At a robot's elbow, a hollow bearing trunnion is pressed into the arm's side, with a plastic cable liner inside it; both must be kept from creeping out. Seen from the elbow axis, the trunnion's flange is Ø42 mm and flush with the arm's face, and in a Ø33.4 mm recess it holds the liner's Ø33 mm collar, whose Ø29 mm mouth comes out through the part and must stand slightly proud, ending 4 mm above the face. The arm's face reaches only 24 mm from the axis at the top and sides but runs on below, still 24 mm to each side, where there are two M4 threads 28 mm down and 12 mm to each side; the load is only creep and cable drag, and the yearly need is 1,500.

There is no room for screws round the flange, so the keeper hangs on the two threads below it and reaches up as a flat ring.

The ring's hole is Ø30 mm. The Ø29 mm mouth passes, but the Ø33 mm collar is held over 1.5 mm all round. Outside, the ring ends at radius 20 mm. It covers 3.3 mm of the trunnion's flange and stays inside the arm's 24 mm.

I take mild steel 3 mm thick, laser cut and zinc plated. The ring is held on one side only, which is enough for creep and cable drag, and 3 mm leaves the liner's mouth 1 mm proud, so cables bend over plastic and not over a steel edge. The screw ends are rounded to 6 mm about Ø4.5 mm holes.

CAD program (build123d, mm):

```python
"""Trunnion keeper. The elbow axis is at (0, 230), y points up the arm, and z = 0 lies on the arm's face."""

import math
from build123d import *

UPPER_L = 230
CLEAR = {2.5: 2.9, 3: 3.4, 4: 4.5, 5: 5.5, 8: 9}
PLATE_T = 3


def polar(r, angle, about=(0, 0)):
    return about[0] + r * math.cos(math.radians(angle)), about[1] + r * math.sin(math.radians(angle))


J3_AT = (0, UPPER_L)
KEEPER_SCREWS = [(-12, UPPER_L - 28), (12, UPPER_L - 28)]


def outline(circles, grow=0):
    """The face that a taut band round the circles encloses."""
    circles = [(u, v, r + grow) for u, v, r in circles]
    if len(circles) == 1:
        return Face(Wire.make_circle(circles[0][2], Plane(origin=circles[0][:2])))
    pairs = list(zip(circles, circles[1:] + circles[:1]))
    normals = [math.degrees(math.atan2(b[1] - a[1], b[0] - a[0]) - math.acos((a[2] - b[2]) / math.dist(a[:2], b[:2]))) for a, b in pairs]
    edges = []
    for k, (a, b) in enumerate(pairs):
        wrap = (normals[k] - normals[k - 1]) % 360 - 360 * (a[2] < 0)
        edges.append(Edge.make_three_point_arc(*[polar(a[2], normals[k] - wrap * f, a) for f in (1, 0.5, 0)]))
        edges.append(Edge.make_line(polar(a[2], normals[k], a), polar(b[2], normals[k], b)))
    return Face(Wire(edges))


with BuildPart() as keeper:
    with BuildSketch():
        add(outline([*[(*p, 6) for p in KEEPER_SCREWS], (*J3_AT, 20)]))
        with Locations(J3_AT):
            Circle(15, mode=Mode.SUBTRACT)
        with Locations(*KEEPER_SCREWS):
            Circle(CLEAR[4] / 2, mode=Mode.SUBTRACT)
    extrude(amount=PLATE_T)

result = keeper.part
```
